A flat metal bar, held at one end, reaches over each end cap of an underwater hull and presses on its centre with an M8 screw. Design the cover that goes over this bar, smooths its edges for hands and cables, and stops the cap from turning when someone tightens a plug (3 N m).

Datum: the cap's centre, at the bar's underside. The bar runs from −14 to 170 mm, 40 wide and 10 thick. It has the screw at 0, a free 8.5 mm hole at 84, and four M5 button heads (9.5 mm) on top at 128 and 162, 14 mm either side of the middle. They must stay reachable. The cap's face lies 1.9 mm below the bar, with an 8.5 mm hole, 6.5 deep, also at 84.

Plugs stand 24 mm from the bar's middle at 74. Stay within 26 mm above datum. Fresh and salt water; twenty a year.

The bar carries the pressing force, so this part only has to cover, and to hold the cap by its second hole. It is printed in sintered nylon: the pocket, rounded back and peg come in one piece without supports.

A pocket in the underside, 10 mm deep and 40.4 wide, takes the bar. With the arm 44 mm wide, its side walls are 1.8 mm and it clears the plugs by 2 mm. A 72 mm disc surrounds the screw, and a half-round rib along the back brings the height to 18 mm.

An 8 mm peg runs down through the bar's free hole and 7 mm beyond. It enters the cap by 5.1 mm and stays 1.4 mm off the hole's floor, so only the screw presses on the cap. 3 N m at 84 mm is 36 N, under 1 MPa of shear in the peg. Its tip is chamfered by 1 mm.

A 9 mm hole clears the M8 screw, and four of 10.3 mm let the M5 heads rest on metal.

The model, in CadQuery:

```python
"""Holder arm. Reaches over the cap, on a spine that is bonded into its underside; a peg keeps the cap from turning."""

import math

import cadquery as cq

CLEAR = {3: 3.4, 4: 4.5, 5: 5.5, 6: 6.6, 8: 9}
FIT = 0.2
PEG_X = 84
PEG_D = 8
PEG_L = 7
HOLDER_W, HOLDER_T, HOLDER_END, HOLDER_DISC = 44, 15, 174, 72
HOLDER_RIB_R, HOLDER_RIB_H = 10, 18
HOLDER_BOLTS = ((128, 14), (128, -14), (162, 14), (162, -14))
SPINE_X, SPINE_W, SPINE_T = (-14, 170), 40, 10  # the flat metal bar: its two ends, width and thickness

BUTTON_HEADS = {3: (5.7, 1.65, 2), 4: (7.6, 2.2, 2.5), 5: (9.5, 2.75, 3), 6: (10.5, 3.3, 4)}  # ISO 7380: head, height, key

bar = (
    cq.Workplane("XY")
    .box(HOLDER_END, HOLDER_W, HOLDER_T - 3, centered=(False, True, False))
    .edges("|Z and >X")
    .fillet(4)
)
arm = (
    cq.Workplane("XY")
    .circle(HOLDER_DISC / 2)
    .extrude(HOLDER_T - 3)
    .union(bar)
    .faces(">Z")
    .edges()
    .fillet(3)
)
arm = arm.union(
    cq.Workplane(obj=cq.Solid.makeCone(HOLDER_DISC / 2 - 4, HOLDER_DISC / 2 - 12, 3, cq.Vector(0, 0, HOLDER_T - 3)))
)

start, end = HOLDER_DISC / 2 - 16, HOLDER_END - 4
diagonal = HOLDER_RIB_R * math.sqrt(0.5)
rib = (
    cq.Workplane("XY", origin=(0, 0, HOLDER_RIB_H - HOLDER_RIB_R))
    .moveTo(start, 0)
    .threePointArc((start + HOLDER_RIB_R - diagonal, diagonal), (start + HOLDER_RIB_R, HOLDER_RIB_R))
    .lineTo(end - HOLDER_RIB_R, HOLDER_RIB_R)
    .threePointArc((end - HOLDER_RIB_R + diagonal, diagonal), (end, 0))
    .close()
    .revolve(180, (0, 0), (1, 0))
)
spine = (
    cq.Workplane("XY")
    .box(SPINE_X[1] - SPINE_X[0] + 4 * FIT, SPINE_W + 2 * FIT, SPINE_T, centered=(True, True, False))
    .translate((sum(SPINE_X) / 2, 0, 0))
)
peg = (
    cq.Workplane("XY", origin=(PEG_X, 0, SPINE_T))
    .circle(PEG_D / 2)
    .extrude(-(SPINE_T + PEG_L))
    .faces("<Z")
    .edges()
    .chamfer(1)
)

top = cq.Workplane("XY", origin=(0, 0, HOLDER_RIB_H))
result = (
    arm.union(rib)
    .cut(spine)
    .union(peg)
    .copyWorkplane(top)
    .pushPoints([(0, 0)])
    .hole(CLEAR[8])
    .copyWorkplane(top)
    .pushPoints(HOLDER_BOLTS)
    .hole(BUTTON_HEADS[5][0] + 4 * FIT)
)
```
